This cover closes the head of a counter-top ice shaver over its mains motor and belt drive. Heights count from the housing's rim at its centreline, distances from the spindle axis.

The 3 mm rim is 264 mm wide, runs from a round nose 132 mm in front to 259 mm behind, and climbs 0.5° towards each side. Two M5 nuts lie level with the datum, 88 mm behind and 112 mm to each side. In the left wall, 25.7 mm behind the axis, a 14 mm slot runs down to a 12 mm shaft centred at -40 mm; shut it above the shaft.

A removable tube, 80 mm across, stands at 69 mm. Its three lugs, 3 mm thick and 18° long, reach 43.2 mm radius and must lock by a hand turn. A 31 mm spindle cap rises into the tube. The drive reaches 40 mm.

About 120 W of heat must escape, and fingers stay out. Splashes are normal. 3,000 a year.

The cover encloses a mains motor, so it is moulded in flame-retardant ABS with 3 mm walls. The mould opens vertically, and that decides most of the shape.

Fourteen vents, about 6 mm wide, stand along the pull with 2° of draft. They let warm air out but not a finger in. Alone they don't keep splashes out, though: they open straight up over the mains motor. So a rim runs round them, 5 mm outside the outermost vents. Its level top, at 82 mm, is 8 mm above the cover in front and 18 mm at the rear corners. At each corner a post rises 10 mm higher, with a blind hole for a 2.9 x 13 mm stainless tapping screw. Rim and posts have 1° of draft. The posts carry a separate roof of the same ABS, which is asked of its designer: 3 mm thick, 170 mm long and 180 mm wide, its middle 152 mm behind the axis, with four 3.2 mm holes 138.5 mm apart lengthwise and 148.5 mm across. It reaches 15 mm past the rim and turns down at its edge to the level of the rim's top. That still leaves the air more room than the vents do. The hole for the spindle cap is 37 mm, leaving 3 mm all round.

The tube sits in an 88 mm well. Three ledges hold its lugs down with 0.3 mm of play. The mould's core reaches each ledge's underside through a window in the well's floor, so no side slides are needed. A solid end stops each lug, and a small pip makes it snap. The windows would also let water in: in an open well, what runs down the tube gathers and drains past the lugs onto the drive. So a silicone ring, 76 mm inside, 100 mm outside and 3 mm thick, is stretched over the tube and lies on the well's edge.

Both screws sit in deep wells with 3 mm floors directly on the nuts. A tongue 13.6 mm wide hangs into the shaft's slot and ends 1 mm above the shaft. The lower edge follows the rim's 0.5° rise.

The model below is the cover alone; no shaver may leave without the roof and the silicone ring.

CAD program (FreeCAD, mm):

```python
"""Top cover. The spindle is the z axis, the front faces -x, and the left side, as seen from the front, is at +y.
The brief's datum, the housing's rim at its centreline, is at z = SEAM_Z."""

import FreeCAD as App
import Part
from FreeCAD import Vector
from math import atan2, cos, radians, sin, tan

WALL, DRAFT, LEAN, ROUND = 3, 0.5, 1.5, 0.71
HALF = 132
BACK = 259
SEAM_Z = 605
CRANK_SLOT = 14
CROWN = [(-3, 0, 0, 42), (14, 1, 0.5, 41), (30, 5, 1, 38), (44, 13, 2, 33), (55, 24, 4, 28), (64, 39, 8, 23), (70, 57, 14, 19), (73.5, 75, 20, 16), (75.5, 93, 26, 14), (76.2, 110, 32, 12)]
CROWN_FALL = 1.6
VENT_X, VENT_PITCH, VENTS, VENT_W, VENT_Y = 92, 20, 7, 6, (12, 68)
RIM_GAP, RIM_W, RIM_TOP, POST_TOP = 5, 2.5, 687, 697  # the rim round the vents; a separate roof lies on its posts
WELL_R, WELL_Z, WELL_TOP, LUG_T, LUG_PLAY = 44, 674, 685, 3, 0.3
COVER_SCREWS = [(88, y) for y in (-112, 112)]  # at 0.5 Nm
CONE_R = 40
MODULE = 2
TEETH = 14
HELIX = 5
SHIFT = 0.3
PITCH_R = MODULE * TEETH / 2 / cos(radians(HELIX))
DATUM_R = 11
CAP_D = 31
SHAFT_X = DATUM_R + PITCH_R + SHIFT * MODULE
SHAFT_Z = 565

UP = Vector(0, 0, 1)


def polygon_face(points):
    """The flat face with the given corners."""
    return Part.Face(Part.makePolygon(points + points[:1]))


def turned(points, span=360):
    """The solid of revolution about z of corners (r, z)."""
    return polygon_face([Vector(r, 0, z) for r, z in points]).revolve(Vector(0, 0, 0), UP, span)


def drafted_block(length, width, height, taper, base):
    """A block centred on its base that narrows away from it, downward if the height is negative."""
    x, y, h = length / 2, width / 2, abs(height)
    inset = h * tan(radians(taper))
    block = Part.makeWedge(-x, 0, -y, -y + inset, -x + inset, x, h, y, y - inset, x - inset)
    block.rotate(Vector(0, 0, 0), Vector(1, 0, 0), 90 if height > 0 else -90)
    block.translate(base)
    return block


def drafted_pin(radius, height, taper, base):
    """A round pin that narrows away from its base, downward if the height is negative."""
    h = abs(height)
    return Part.makeCone(radius, radius - h * tan(radians(taper)), h, base, Vector(0, 0, 1 if height > 0 else -1))


def conic(start, corner, end, weight):
    """A quadratic Bezier edge whose middle point has the given weight."""
    curve = Part.BezierCurve()
    curve.setPoles([Vector(*p) for p in (start, corner, end)])
    curve.setWeight(2, weight)
    return curve.toShape()


def outline(z, front, nose, full, half, rear, tail):
    """The plan at height z; nose and tail lean in from the centreline, as the housing's do."""
    edges = []
    for y in (-half, half):
        side = [conic((front, 0, z), (front + LEAN, y, z), (front + nose, y, z), full),
                Part.LineSegment(Vector(front + nose, y, z), Vector(rear - tail, y, z)).toShape(),
                conic((rear - tail, y, z), (rear - LEAN, y, z), (rear, 0, z), 1.5)]
        edges += side if y < 0 else side[::-1]
    return Part.Wire(edges)


def seam_cut(way):
    """All above (1) or below (-1) the top cover's seam, which rises to each side with the housing's rim."""
    rise = 200 * tan(radians(DRAFT))
    ridge = [(-200, SEAM_Z + rise), (0, SEAM_Z), (200, SEAM_Z + rise), (200, SEAM_Z + 250 * way), (-200, SEAM_Z + 250 * way)]
    return polygon_face([Vector(-200, y, z) for y, z in ridge]).extrude(Vector(550, 0, 0))


def crown(wall):
    """The top cover as a solid, one wall inside its outer face; it falls toward the rear."""
    plans = []
    for k, (rise, inset, back, tail) in enumerate(CROWN):
        a, b = CROWN[max(k - 1, 0)], CROWN[min(k + 1, len(CROWN) - 1)]
        slope = atan2(b[1] - a[1], b[0] - a[0])
        half, z = HALF - inset - wall * cos(slope), SEAM_Z + rise - wall * sin(slope)
        plan = outline(0, -half, half, ROUND, half, BACK - back - wall * cos(slope), tail - wall * cos(slope))
        fall = CROWN_FALL * max(rise, 0) / CROWN[-1][0]
        plan.Placement = App.Placement(Vector(0, 0, z), App.Rotation(Vector(0, 1, 0), fall))
        plans.append(plan)
    return Part.makeLoft(plans, True, False, False, 8)


def sectors(inner, outer, z0, z1, start, span):
    """Three ring sectors of the bayonet."""
    sector = turned([(inner, z0), (outer, z0), (outer, z1), (inner, z1)], span)
    return [sector.rotated(Vector(0, 0, 0), UP, start + a) for a in (0, 120, 240)]


def mound():
    """The rise of the cover round the spindle cover's well."""
    rise = turned([(0, 668), (84, 668), (WELL_R + 6, WELL_TOP), (0, WELL_TOP)])
    return rise.makeFillet(16, [e for e in rise.Edges if e.BoundBox.ZMin > WELL_TOP - 0.01])


def screw_cones(r1, r2, z):
    """Upright cones at the cover's screws."""
    return [Part.makeCone(r1, r2, 80, Vector(x, y, z)) for x, y in COVER_SCREWS]


def vent_rim():
    """The rim that keeps water from the vents, with a post at each corner for the roof's screws."""
    middle = VENT_X + (VENTS - 1) * VENT_PITCH / 2
    length, width = (VENTS - 1) * VENT_PITCH + VENT_W + 2 * RIM_GAP, 2 * (VENT_Y[1] + RIM_GAP)
    corners = [(middle + i * (length + RIM_W) / 2, j * (width + RIM_W) / 2) for i in (-1, 1) for j in (-1, 1)]
    inside = drafted_block(length, width, -40, 1, Vector(middle, 0, RIM_TOP + 1))
    posts = [drafted_pin(3.5, POST_TOP - 660, 1, Vector(x, y, 660)) for x, y in corners]
    screw_holes = [
        drafted_pin(1.2, -13, DRAFT, Vector(x, y, POST_TOP + 1))  # blind, for 2.9 mm tapping screws
        for x, y in corners
    ]
    rim = drafted_block(length + 2 * RIM_W, width + 2 * RIM_W, RIM_TOP - 660, 1, Vector(middle, 0, 660))
    return rim.cut(inside).fuse(posts).cut(screw_holes)


def vent(x, y):
    """A slot along y, centred on (x, y), that narrows upward."""
    height = 30
    r1 = (VENT_W + 1) / 2
    r2 = r1 - height * tan(radians(2))
    reach = (VENT_Y[1] - VENT_Y[0] + 1) / 2 - r1
    end = Part.makeCone(r1, r2, height, Vector(x, y + reach, 660), UP, 180)
    other_end = end.rotated(Vector(x, y, 0), UP, 180)
    section = [(x - r1, 660), (x + r1, 660), (x + r2, 660 + height), (x - r2, 660 + height)]
    middle = polygon_face([Vector(px, y - reach, pz) for px, pz in section]).extrude(Vector(0, 2 * reach, 0))
    return middle.fuse([end, other_end])


def cover_outside():
    pip = Part.makeCylinder(1.2, LUG_T, Vector(WELL_R + 0.1, 0, WELL_Z))
    pips = [pip.rotated(Vector(0, 0, 0), UP, 13 + a) for a in (0, 120, 240)]
    well = (
        turned([(0, WELL_Z), (WELL_R - 0.3, WELL_Z), (WELL_R, WELL_TOP + 1), (0, WELL_TOP + 1)])
        .cut(sectors(CONE_R + 0.5, WELL_R + 1, WELL_Z - 1, WELL_Z + LUG_T + 2.5, -14, 24))
        .cut(pips)  # the lugs snap past these pips
    )
    return crown(0).fuse(mound()).fuse(vent_rim()).cut(well).cut(screw_cones(5, 6, SEAM_Z + WALL))


def cover_room():
    screw_holes = [Part.makeCylinder(2.75, 8, Vector(x, y, SEAM_Z - 4)) for x, y in COVER_SCREWS]
    spindle_hole = Part.makeCylinder(
        CAP_D / 2 + 3,  # too narrow for a finger beside the spindle
        8,
        Vector(0, 0, WELL_Z - 4),
    )
    vents = [vent(VENT_X + k * VENT_PITCH, way * sum(VENT_Y) / 2) for k in range(VENTS) for way in (-1, 1)]
    return (
        crown(WALL)
        .fuse(mound().translated(Vector(0, 0, -WALL)))
        .cut(turned([(0, WELL_Z - WALL), (WELL_R + 2.3, WELL_Z - WALL), (WELL_R + 2.8, WELL_TOP), (0, WELL_TOP)]))
        .fuse(seam_cut(-1))
        .cut(screw_cones(7.3, 8.3, SEAM_Z))
        .fuse(screw_holes)
        .fuse(spindle_hole)
        .fuse(sectors(CONE_R + 0.3, WELL_R - 0.1, WELL_Z - WALL - 1, WELL_Z + LUG_T + LUG_PLAY, -10, 21))
        .fuse(vents)
    )


# this tongue shuts the cross shaft's slot
tongue = drafted_block(
    CRANK_SLOT - 0.4,
    WALL - 0.5,
    SHAFT_Z + CRANK_SLOT / 2 - SEAM_Z - 2,
    DRAFT,
    Vector(SHAFT_X, HALF - WALL / 2 - 0.1, SEAM_Z + 2),
)

cover = cover_outside().cut(cover_room()).fuse(tongue)

result = cover
Part.show(result)
```
